A rack of 96 pipette tips, 127.8 x 85.5 mm with its top 1.3 mm above a robot's deck, must be held down against up to 25 N while a nozzle takes tips at up to ±49.5 and ±31.5 mm from its centre. The holder turns on a 3 mm pin 61 mm behind that centre and 4.5 mm above the deck, between cheeks 24.4 mm apart with a wall 4.5 mm behind the pin, and leans open at 108° on that wall's edge, 4 mm above the pin. A spring 10 mm wide on the pin lifts it with about 54 N·mm through a 0.8 mm leg, 4.7 mm to the right of the middle and sloping 17°; in front, a 1.5 mm bumper rests on the deck and a catch 22 mm wide, 58 mm to the right of the middle, hooks over from 51 to 56 mm, 7.7 mm up. It meets 70% alcohol and 254 nm UV; 300 a year.

The part is a hinged frame that holds down the rack's edge and leaves every tip open. It is milled from 6 mm polycarbonate sheet, which is tough and light. At about 53 g its weight turns it shut with 0.053 x 9.81 x 60 = 31 N·mm, so the 54 N·mm spring lifts it. Its life under UV and alcohol is to be tested.

The frame is 150 x 110 mm with an opening of 118 x 78 mm. It overlaps the rack by 4.9 mm at the ends and 3.7 mm at the sides, and its bars are 16 mm wide.

With one catch, on the right, the frame does not hold the rack's left front corner. 25 N at the last tip there puts 25 x 92.5 / 114 = 20 N on the catch, and the two forces twist the frame until that corner rises by roughly 10 mm. The deck's designer is therefore asked for a second catch of the same size, 58 mm to the left of the middle. The front bar is alike on both sides and reaches 75 mm out, so it takes this catch too, from 47 to 69 mm. With both catches shut, the worst corner is at the rear and rises by 1 to 2 mm.

The pin's 3.1 mm hole runs through the middle of the thickness. The hinge tab ends 3 mm behind it, so its corner swings at 4.2 mm and passes the wall at 4.5 mm. A 14 mm notch in the tab clears the spring. The leg enters a 2.5 mm hole, 6 mm deep, which is wide enough for its slope.

The model, in FreeCAD:

```python
"""Tip bracket.

The rack's centre is at x = y = 0 and the deck's top at z = 172. X points to the robot's rear, where the hinge is, and Y to its left;
RIGHT and REAR below name only the program's own axes.
"""

import math

import FreeCAD as App
import Part
from FreeCAD import Vector

RIGHT = Vector(1, 0, 0)
REAR = Vector(0, 1, 0)
UP = Vector(0, 0, 1)

DECK_Z = 172
LID_Z = DECK_Z + 1.5
LID_T = 6
HINGE_BACK = 4.5
HINGE_Z = LID_Z + LID_T / 2
SPRING_HALF = 4.7


def outline(*corners):
    """A polygon with square corners, at LID_Z; a corner's third number is its radius."""
    points = [Vector(c[0], c[1], LID_Z) for c in corners]
    starts, ends, arcs = [], [], []
    for i, c in enumerate(corners):
        p = points[i]
        if len(c) < 3:
            starts.append(p)
            ends.append(p)
            arcs.append(None)
            continue
        r = c[2]
        back = (points[i - 1] - p).normalize()
        ahead = (points[(i + 1) % len(points)] - p).normalize()
        start = p + back * r
        end = p + ahead * r
        middle = p + (back + ahead) * (r * (1 - math.sqrt(0.5)))
        starts.append(start)
        ends.append(end)
        arcs.append(Part.Arc(start, middle, end).toShape())
    edges = []
    for i in range(len(points)):
        edges.append(Part.LineSegment(ends[i - 1], starts[i]).toShape())
        if arcs[i]:
            edges.append(arcs[i])
    return Part.Face(Part.Wire(edges))


def blind(at, way, d, depth):
    """A drilled hole with its point."""
    hole = Part.makeCylinder(d / 2, depth, at, way)
    point = Part.makeCone(d / 2, 0, 0.3 * d, at + way * depth, way)
    return hole.fuse(point)


w, length, r = 110, 150, 10  # width to the hinge side, length, corner radius
pin = w / 2 + LID_T
tip = w / 2 + 1.5 * LID_T
ear = 23.6 / 2

plate = outline(
    (-w / 2, -length / 2, r),
    (w / 2, -length / 2, r),
    (w / 2, -ear, 2.1),
    (tip, -ear, 2.5),
    (tip, -7),
    (pin - HINGE_BACK, -7, 1.1),
    (pin - HINGE_BACK, 7, 1.1),
    (tip, 7),
    (tip, ear, 2.5),
    (w / 2, ear, 2.1),
    (w / 2, length / 2, r),
    (-w / 2, length / 2, r),
).extrude(UP * LID_T)
opening = outline((-39, -59, 4), (39, -59, 4), (39, 59, 4), (-39, 59, 4)).extrude(UP * LID_T)

bracket = plate.cut(opening)
bracket = bracket.cut(Part.makeCylinder(3.1 / 2, 2 * length, Vector(pin, -length, HINGE_Z), REAR))
bracket = bracket.cut(blind(Vector(pin - HINGE_BACK, -SPRING_HALF, HINGE_Z), -RIGHT, 2.5, 6))  # takes the spring's leg

result = bracket
Part.show(result)
```
